A gramophone's horn and tonearm hang on an iron bracket behind its wooden case. This wall closes the back of the case and holds that bracket.

Sizes are from the middle of the wall's lower edge.

- Two corner posts, their facing sides 176 mm apart, have grooves 5 mm deep and 15.2 mm wide for it.
- It fills the height from the base to the deck, 116 mm.
- Two M6 bolts with 18 mm washers pass through at 24 mm either side, 59 mm up. The bracket's sole reaches from 26 to 92 mm up.
- Weight and a hand on the horn pull the bracket outward with up to 12 N·m.
- 3 mm wood screws enter 20 mm deep: two from below at 55 mm either side, one from above in the middle.
- Inside, a wheel turns 17.5 mm from the wall's outer face.
- Heated living rooms; the outside is seen.
- 300 a year.

The wall is held on all its edges, so it must not swell or shrink. Solid oak 116 mm high would move about a millimetre with the seasons and work its joints loose. I use oak-faced plywood, sawn to size and varnished.

It is 15 mm thick, which enters the grooves with 0.2 mm of play and leaves 2.5 mm to the wheel inside. The length is 186 mm: the 176 mm between the posts plus 5 mm in each groove.

The bracket tips about the lower edge of its sole, 33 mm below the bolts. So 12 N·m pulls with 12,000/33 = 364 N, or 182 N a bolt. Under an 18 mm washer that is less than 1 MPa, which plywood bears without an insert. The bolt holes are 6.6 mm, for some freedom in lining up the casting.

The three edge holes are 2.1 mm pilots, 20 mm deep, so that the screws don't split the plies.

CAD program (OpenSCAD, mm):

```openscad
// Back wall.

$fn = 96;

PLINTH_Z = 33;
WALL_T = 15;
WALL_Z = 149;
WALL_H = WALL_Z - PLINTH_Z;
POST = 29;
POST_HALF = 117;
POST_GROOVE = 5;
WALL_L = 2 * (POST_HALF - POST + POST_GROOVE);
BASE_SCREWS_X = [-55, 55];
POINT = tan(31);  // a drill's point, for each mm of radius
BOLT_Y = 24;
BOLT_Z = 92;
WOOD_PILOT = 2.1;
eps = 0.01;

// A drilled hole's solid, from the origin up along z, with the drill's point at its end.
module drill(d, depth) {
    r = d / 2;
    rotate_extrude()
        polygon([[0, -eps], [r, -eps], [r, depth], [0, depth + POINT * r]]);
}

module pilot() {
    drill(WOOD_PILOT, 20);
}

module bolt_holes() {
    for (x = [-BOLT_Y, BOLT_Y])
        translate([x, 0, BOLT_Z - PLINTH_Z])
            rotate([90, 0, 0])
                cylinder(d = 6.6, h = 2 * WALL_T, center = true);
}

difference() {
    translate([-WALL_L / 2, -WALL_T / 2, 0])
        cube([WALL_L, WALL_T, WALL_H]);
    for (x = BASE_SCREWS_X)
        translate([x, 0, 0])
            pilot();
    translate([0, 0, WALL_H])
        rotate([180, 0, 0])
            pilot();
    bolt_holes();
}
```
